- Fixed anchor for one end of a marching drum's snares. Datum: the centre of the strap's grip, on the drum's skin (radius 125.5 mm).
- Strap: 15 mm wide, folded double to 0.62 mm. It comes up from the lower rim, whose edge is 34.5 mm below the datum at 137.5 mm radius, and is gripped flat.
- A clamp plate 35 mm wide and 1.2 mm thick presses the strap onto this part, with M3 x 6 screws 10.5 mm either side of the centre and 0.5 mm washers. The plate's flat is 8.5 mm high; above and below it, the long edges turn 1.2 mm toward the drum. Teachers undo them to change straps.
- Drum wall: M4 screw holes at ±13.2°, 6 mm below the datum.
- Pull: 110 N downward.
- Neighbouring fittings, 19 mm wide, stand at ±30°.
- Outdoors. Annual need: 6,000.

The strap needs a flat seat on a round drum, with room behind it for screw tips. A small bridge bent from 2 mm S355 sheet gives both, and is made in a die and chromed.

The M3 screws reach 3.7 mm below the seat once strap, plate and washer are stacked. With the seat 4.5 mm off the skin, the tips stop about 0.8 mm above the skin's crown, and further from it out at the screws, where it curves away.

Teachers will undo these threads repeatedly, and 2 mm of sheet gives only four turns. Collars drawn 1.2 mm downward lengthen them to 3.2 mm, or 6.4 turns, without separate nuts.

The screws stand 21 mm apart, which leaves 1.5 mm on each side of the strap. The bridge itself is only 8 mm high, to fit between the clamp plate's turned edges. Its feet lie flat on the drum at the M4 screws and extend down to 11.5 mm below the centre, to surround the holes.

CAD program (FreeCAD, mm):

```python
"""Butt."""

import FreeCAD as App
import Part
from FreeCAD import Vector

SHELL_R = 125
WRAP_T = 0.5
WRAP_R = SHELL_R + WRAP_T
M4_CLEAR = 4.5
SHEET_T, BEND_R, TOE, FOOT_ROUND = 2, 2, 5.5, 2.5
BUTT_DECK = 4.5
BUTT_H = 8
BUTT_STANCE = (18.5, 13.2, 7)  # knee, angle and heel of the right side
BUTT_SCREW_Y = -6
NECKING_D, NECKING_H = 5, 1.2  # drawn collars that lengthen the M3 threads
BUTT_FOOT = ((-6, BUTT_H / 2), (TOE, BUTT_H / 2), (TOE, -11.5), (-5, -11.5), (-6, -BUTT_H / 2))
CLAMP_X = 10.5


def bent(points, t):
    """The outline, with sharp bends, of a sheet of thickness t along a centre line."""
    normals = [Vector(a.z - b.z, 0, b.x - a.x).normalize() for a, b in zip(points, points[1:])]
    mitres = [
        (m + n) * (t / 2 / (1 + m.dot(n)))
        for m, n in zip(normals[:1] + normals, normals + normals[-1:])
    ]
    upper = [p + m for p, m in zip(points, mitres)]
    lower = [p - m for p, m in zip(points, mitres)]
    return upper + lower[::-1]


def aside(angle):
    """A place on the wrap beside a fitting's origin."""
    return App.Placement(
        Vector(0, 0, 0), App.Rotation(Vector(0, 1, 0), angle), Vector(0, 0, -WRAP_R)
    )


def saddle(stance, deck):
    """The centre line (x, z) of the right half of a bracket that bridges the wall, from the middle to the screw."""
    knee, angle, heel = stance
    foot = [aside(angle).multVec(Vector(x, 0, SHEET_T / 2)) for x in (-heel, 0)]
    z = deck - SHEET_T / 2
    return [Vector(0, 0, z), Vector(knee, 0, z)] + foot


def prism(points, direction):
    """A polygon extruded along a direction."""
    return Part.Face(Part.makePolygon(points + points[:1])).extrude(direction)


def rounded(solid, middles, radius):
    """The solid with a fillet on the edges that have these midpoints."""
    edges = [e for e in solid.Edges if any(e.CenterOfMass.isEqual(m, 1e-4) for m in middles)]
    return solid.makeFillet(radius, edges)


# The right half of the bridge, rounded inside the bends and then outside
outline = bent(saddle(BUTT_STANCE, BUTT_DECK), SHEET_T)
half = prism(outline, Vector(0, BUTT_H, 0)).translated(Vector(0, -BUTT_H / 2, 0))
half = rounded(half, [outline[2], outline[6]], BEND_R)
half = rounded(half, [outline[1], outline[5]], BEND_R + SHEET_T)

# Foot and its screw hole
foot = prism([Vector(x, y, 0) for x, y in BUTT_FOOT], Vector(0, 0, SHEET_T))
foot = rounded(foot, [Vector(x, y, SHEET_T / 2) for x, y in BUTT_FOOT[1:4]], FOOT_ROUND)
foot.Placement = aside(BUTT_STANCE[1])
screw = Part.makeCylinder(M4_CLEAR / 2, 4 * SHEET_T, Vector(0, BUTT_SCREW_Y, -2 * SHEET_T))
screw.Placement = aside(BUTT_STANCE[1])
half = half.fuse(foot).cut(screw)

# Collar and M3 thread
collar = Part.makeCylinder(
    NECKING_D / 2, NECKING_H, Vector(CLAMP_X, 0, BUTT_DECK - SHEET_T - NECKING_H)
)
thread = Part.makeCylinder(3 / 2, 2 * BUTT_DECK, Vector(CLAMP_X, 0, 0))
half = half.fuse(collar).cut(thread)

result = half.fuse(half.mirror(Vector(0, 0, 0), Vector(1, 0, 0))).removeSplitter()
Part.show(result)
```
